Job: carry two motors, one above and one below, at the end of a drone's front arm, and lead their cables inside. Datum: the motors' axis where it crosses the arm's axis; x points outward, z up.

At the inner end a cast socket with a 50.2 mm bore holds the arm from x = -689 to -619, with one 4 mm rivet from each side (±y) at x = -654. At the outer end a motor base with the same bore sits round the datum, fixed by 4 mm screws from both sides at x = ±18. A plug closes the end at x = 36. Two speed controllers on a bracket need their wires through openings 59 x 30 mm in both sides, centred on x = -120.5. An antenna lead leaves downward at the datum through a 22 mm passage, leaning 3°.

The worst lift is 442 N at the datum. Wet, sprayed, hosed. 60,000 a year.

The sockets settle the outside at 50 mm, with 0.1 mm all round for adhesive. What is left to choose is the metal and the wall.

Bending is worst at the socket's mouth: 442 N x 619 mm = 274 N m. A 1.5 mm wall has a section modulus of 2,690 mm³, so the stress is 102 MPa, which is low for 7075-T6. The tip then bends upward by about 7 mm. Carbon would be lighter, but here the openings and rivet holes are simply milled, with no fibre edges to seal.

The tube is sawn to 725 mm from drawn stock. The controller openings lie in the sides, near the neutral axis, and have 5 mm corner radii to ease the stress there. The antenna's hole is cut in the underside only. At 25 mm it clears the slanted 22 mm passage. All rivet and screw holes are 4.1 mm. Bare 7075 pits in wet and spray, so after milling the tube is anodised all over, bore and cut edges included, and then painted outside, except where it is glued.

The model, in CadQuery:

```python
"""Front arm tube."""

import cadquery as cq

ARM_L = 724
TUBE_D = 50
TUBE_WALL = 1.5
TUBE_SEAT = 35
TUBE_TIP = 36
RIVET_AT = 70
RIVET_D = 4.1
BASE_PIN = 18
TUBE_PASSAGE = 25
WINDOW_X = (-150, -91)
WINDOW_H = 15

tube = (
    cq.Workplane("YZ", origin=(TUBE_SEAT - ARM_L, 0, 0))
    .circle(TUBE_D / 2)
    .circle(TUBE_D / 2 - TUBE_WALL)
    .extrude(TUBE_TIP - TUBE_SEAT + ARM_L)
)

window = (
    cq.Workplane("XY", origin=(sum(WINDOW_X) / 2, 0, 0))
    .box(WINDOW_X[1] - WINDOW_X[0], 60, 2 * WINDOW_H)
    .edges("|Y")
    .fillet(5)
)

passage = cq.Workplane("XY").circle(TUBE_PASSAGE / 2).extrude(-30)

rivets = (
    cq.Workplane("XZ")
    .pushPoints([(x, 0) for x in (RIVET_AT - ARM_L, -BASE_PIN, BASE_PIN)])
    .circle(RIVET_D / 2)
    .extrude(30, both=True)
)

result = tube.cut(window).cut(passage).cut(rivets)
```
